A squeegee bar at the back of a floor scrubber runs on two small wheels that set its height. Each wheel needs a support under the bar.

- Bar: a 4 mm stainless plate, underside 44 mm above the floor, with a pad 26 mm wide and 54 mm long at each wheel. Welding is allowed.
- Wheel: 50 mm diameter, 15.6 mm wide, so its axle is 25 mm above the floor. It turns on a bought shoulder screw with an M6 thread 11 mm long, which tightens against the support's outer face.
- That face is flush with the pad's outer edge.
- Load: a person may stand on the bar with 800 N, at worst all on one wheel, acting 8 mm outside the face.
- Stay at least 10 mm above the floor.
- Always wet with disinfectant. 600 a year.

The support is a tab on edge, welded under the pad, with the thread cut straight into it so that no nut can get lost in the wet. Stainless 304 matches the bar and is passivated with it.

Thickness follows from the thread and the step load. At 8 mm, M6 has eight full turns. The wheel's load acts 12 mm from the tab's middle: 800 × 12 = 9.6 N m. Across the tapped hole 18 mm of width remain, 192 mm³, so the stress is 50 MPa, about a quarter of yield. The screw is the weak link: 800 × 8 = 6.4 N m could bend its M6 thread, but it is easily replaced.

The tab is 24 mm wide, less than half the wheel, so the wheel meets a sill or cable across its way first. A narrow thing over 13 mm high, in line with the tab alone, still strikes the tab. It runs from the plate, 19 mm above the axle, to 12 mm below it, which leaves 13 mm to the floor. The lower corners have 8 mm radii so that litter slides off. It is laser-cut and tapped, and needs no bending. It is welded along its inner side and both ends, and no bead may stand out past the outer face: the wheel runs 0.2 mm from that face and reaches 6 mm above the seam.

The part in OpenSCAD (millimetres):

```openscad
// Wheel lug. Origin on the wheel's axle, 25 above the floor, in the lug's inner face; y is up, and z runs out toward the wheel.

$fn = 96;

ARM_Z = 48;
ARM_T = 8;
BAR_T = 4;
ROLLER_D = 50;

half_w = 12;
radius = 8;
hole_d = 6;
eps = 0.01;

top = ARM_Z - BAR_T - ROLLER_D / 2;

// A plate in the xy plane, its two lower corners rounded.
module outline() {
    hull() {
        for (x = [-1, 1])
            translate([x * (half_w - radius), -half_w + radius])
                circle(r = radius);
        translate([-half_w, 0])
            square([2 * half_w, top]);
    }
}

difference() {
    linear_extrude(height = ARM_T)
        outline();
    translate([0, 0, -eps])
        cylinder(h = ARM_T + 2 * eps, d = hole_d);
}
```
